A slender sailing drone needs at least 0.65 m³ of dry reserve buoyancy on its starboard side, to resist a knockdown. The body closes against a flat, upright ASA house wall 400 mm from the centre plane. The wall runs from about 6.4 to 10.1 m from the stern, and its top is 1,130 mm above water; it is flat down to about 510 mm. A 10 mm hole through it, 7.7 m from the stern and 1,050 mm above water, lets the body breathe into the hull. A solar deck overhead reaches 1,000 mm from the centre plane, with its underside at 1,205 mm; nothing may stand out beyond it. Three plywood ribs, 7.2, 8.2 and 9.2 m from the stern, will be cut to suit the inside. Held under, the body pushes up with about 8 kN. It lives in sun, salt and wave slap, and two are needed a year.

Buoyancy needs a large, light, closed shape, and two a year can't carry an injection mould. I vacuum form one ASA skin over a plug, with a 6 mm wall, and leave it open toward the house so that it can be glued to the same plastic. About 5.5 m² of skin is drawn from an opening of 2.2 m², so sheet clamped close round the plug must start at about 15 mm to leave 6 mm on average.

It stands 600 mm out. Its height falls from 584 mm at the wall to 170 mm at the outer face, which gives about 0.8 m³. The underside slopes up outward, so waves meet no flat shelf. That slope, the tapered ends and a 1 in 20 fall on top also let the skin come off the plug. The edges are rounded at 50 mm, because sheet thins and tears over sharp corners.

The rim is about 8.7 m long and 6 mm wide. 8 kN over 52,000 mm² is 0.15 MPa of shear in the glue, before the ribs help. The push acts about 240 mm out from the wall, so its 1.9 kN·m also pulls at the lower edge with 3.3 kN, or 0.14 MPa over 23,000 mm². Together that is about 0.2 MPa on average, little for a structural glue. But the water also bends the skin at its bare edge. Held just under, the underside bears about 4 kPa over its 710 mm slope. A strip of it held at both ends bends at the rim with 0.004 × 710² / 12 = 170 N·mm per mm, which is up to 28 MPa on a 6 mm edge. The ribs and the stretch of the skin ease that, but not enough to trust the bare edge. So three-cornered ASA battens, 40 mm wide on each glued face, must be glued to the house between the ribs, all round inside the rim, before the body goes on. Over 40 mm the same bending is about 0.6 MPa. Slap on the panels between ribs still has to be tested.

CAD program (CadQuery, mm):

```python
"""Side pod."""

import cadquery as cq

LENGTH = 17000
HOUSE_AFT = 6400
HOUSE_FORE = 10130
HOUSE_HALF = 400
HOUSE_TOP = 1130
HOUSE_R = 35
HOUSE_RAKE, HOUSE_SWEEP, HOUSE_DRAFT = 0.26, 0.72, 0.07  # slopes of its after face, its V front and its draft
POD_OUT, POD_FOOT, POD_FLARE, POD_WALL, POD_DRAFT, POD_R = 1000, 545, 0.64, 6, 0.05, 50


def behind(body, point, normal, inset=0):
    """What lies behind a plane, or further behind it by inset."""
    plane = cq.Plane(origin=point, normal=normal)
    beyond = cq.Workplane(plane).workplane(offset=-inset).rect(3 * LENGTH, 3 * LENGTH).extrude(LENGTH)
    return body.cut(beyond)


def faceted(planes, radius, inset):
    """The convex body behind all the planes (point, normal), with rounded edges."""
    body = cq.Workplane("XY").box(LENGTH, 4000, 4000, centered=(False, True, True))
    for point, normal in planes:
        body = behind(body, point, normal, inset)
    return body.edges().fillet(radius - inset)


def pod_body(inset, inboard=HOUSE_HALF + 0.1):
    """The side pod, solid, from the plane y = -inboard outward."""
    planes = [((HOUSE_AFT + HOUSE_R, -HOUSE_HALF, HOUSE_TOP), (-1, -HOUSE_DRAFT, HOUSE_RAKE)), ((HOUSE_FORE - 22, -HOUSE_HALF, 0), (1, -HOUSE_SWEEP, 0)),
              ((0, -HOUSE_HALF, HOUSE_TOP - 1), (0, -POD_DRAFT, 1)), ((0, -HOUSE_HALF, POD_FOOT), (0, -POD_FLARE, -1)),
              ((0, -POD_OUT, 0), (0, -1, 0)), ((0, -200, 0), (0, 1, 0))]
    return behind(faceted(planes, POD_R, inset), (0, -inboard, 0), (0, 1, 0))


result = pod_body(0).cut(pod_body(POD_WALL, HOUSE_HALF - 10))
```
